Fifty times a year, an indoor robot's sensor head needs a removable front that continues its outline, a cylinder of radius 325 mm about the robot's vertical axis. It meets the head at a plane 295 mm ahead of that axis, between legs that begin 105.5 mm to each side and under a roof edge 489.5 mm high, continues the head's underside, an arc 345 mm over the floor in the middle and 355 mm at the legs, and is held by four M4 screws from behind, 85 mm to each side at heights of 410 and 465 mm, which reach 7 mm into it. It also holds a tinted pane, 2 mm thick, 135 × 58 mm with 10 mm corners, bent to the same outer radius and centred 392 mm high, through which a camera 90 mm wide looks 20° down; it bears only knocks from hands and bags.

The cover is a curved shell with screw bosses and a stepped window seat, at a volume that doesn't carry a mould. It is printed upright from PA12 powder, filled, sanded and painted. Its wall is 3.5 mm thick, and 3 mm at the two sides that face the legs.

It is 209 mm wide and ends 488.5 mm high, which leaves an even 1 mm seam to the legs and the roof. The four bosses are 13 mm across and take heat-set M4 inserts in 5.6 mm holes, 10 mm deep, so no screw shows in front.

The pane lies in a 2 mm recess, flush with the surface, with 0.6 mm of play all round. The opening behind it is 4 mm smaller on every side, which gives a ledge for the bond. A raised pad on the inside backs this ledge, where the recess would otherwise leave only 1.5 mm of wall.

CAD program (FreeCAD, mm):

```python
"""Head cover."""

import math
import FreeCAD as App
import Part
from FreeCAD import Vector

BASE_R = 325
DECK_Z = 148
SEAM = 1
LEG_INSIDE, LEG_CLOSE, CHIN_Z, BROW_Z = 237, 16.5, 345, 373
NOSE_R = 9
ARCH_WALL = 3.5
FACE_HALF, FACE_TOP, FACE_X = 105, 489, -295  # the head's front cover
JOINT_Y = FACE_HALF + SEAM / 2
JOINT_WALL = 4
FACE_SCREWS = [(y, z) for y in (-85, 85) for z in (410, 465)]
WINDOW_ANGLE, WINDOW_Z, WINDOW_H, WINDOW_T, WINDOW_R = 12, 392, 58, 2, 10
INSERT_D = {4: 5.6, 6: 8}


def sin(a):
    return math.sin(math.radians(a))


def tan(a):
    return math.tan(math.radians(a))


def leg_y(z):
    return LEG_INSIDE - (z - DECK_Z) * tan(LEG_CLOSE)


def sleeve(bore, d, z0, z1):
    outside = Part.makeCylinder(d / 2, z1 - z0, Vector(0, 0, z0))
    return outside.cut(Part.makeCylinder(bore / 2, z1 - z0, Vector(0, 0, z0)))


def rods_x(points, d, x0, x1):
    return [Part.makeCylinder(d / 2, x1 - x0, Vector(x0, y, z), Vector(1, 0, 0)) for y, z in points]


def head_body(wall=0.0):
    """The front of the head, a little larger than the cover: a cylinder about the robot's axis above the curved chin. With wall: the room inside."""
    front, back = -BASE_R - 10, FACE_X + 45
    half, top = FACE_HALF + 15, FACE_TOP + 11
    rise = BROW_Z - CHIN_Z
    chin_r = (leg_y(BROW_Z) ** 2 + rise**2) / (2 * rise)
    centre_z = CHIN_Z + chin_r
    r = chin_r - wall
    end_z = centre_z - math.sqrt(r**2 - half**2)

    left, right = Vector(front, -half, end_z), Vector(front, half, end_z)
    top_left, top_right = Vector(front, -half, top), Vector(front, half, top)
    profile = Part.Wire([
        Part.Arc(left, Vector(front, 0, centre_z - r), right).toShape(),
        Part.makeLine(right, top_right),
        Part.makeLine(top_right, top_left),
        Part.makeLine(top_left, left),
    ])
    body = Part.Face(profile).extrude(Vector(back - front, 0, 0))
    body = body.common(Part.makeCylinder(BASE_R - wall, 300, Vector(0, 0, 300))).Solids[0]

    # front edge of the chin
    nose = [e for e in body.Edges if e.CenterOfMass.x < -300 and e.CenterOfMass.z < 400]
    return body.makeFillet(NOSE_R - wall, nose)


def window_patch(margin, r0, r1):
    """The window's outline, larger by margin, between two radii about the robot's axis."""
    half = BASE_R * sin(WINDOW_ANGLE) + margin
    height = WINDOW_H + 2 * margin
    block = Part.makeBox(BASE_R + 10, 2 * half, height, Vector(-BASE_R - 10, -half, WINDOW_Z - height / 2))
    corners = [e for e in block.Edges if e.BoundBox.XLength > 1]
    block = block.makeFillet(WINDOW_R + margin, corners)
    return block.common(sleeve(2 * r0, 2 * r1, CHIN_Z, FACE_TOP))


def head_shell():
    """The hollow head: walls where the legs meet the head, and tubes for the cover's screws."""
    half = JOINT_Y - JOINT_WALL
    room = head_body(ARCH_WALL)
    room = room.common(Part.makeBox(BASE_R + 10, 2 * half, 300, Vector(-BASE_R - 10, -half, 300)))
    room = room.cut(rods_x(FACE_SCREWS, 13, -BASE_R, 0))
    return head_body().cut(room)


def face_zone(gap, half):
    return Part.makeBox(50, 2 * half, FACE_TOP + gap - 300, Vector(FACE_X - 50, -half, 300))


cover = head_shell().common(face_zone(-SEAM / 2, JOINT_Y - SEAM))
cover = cover.fuse(window_patch(2, BASE_R - WINDOW_T - 2.5, BASE_R - 1)).removeSplitter()
cover = cover.cut(window_patch(0.6, BASE_R - WINDOW_T, BASE_R + 5))
cover = cover.cut(window_patch(-4, BASE_R - 8, BASE_R + 5))
cover = cover.cut(rods_x(FACE_SCREWS, INSERT_D[4], FACE_X - 10, FACE_X))

result = cover.removeSplitter()
Part.show(result)
```
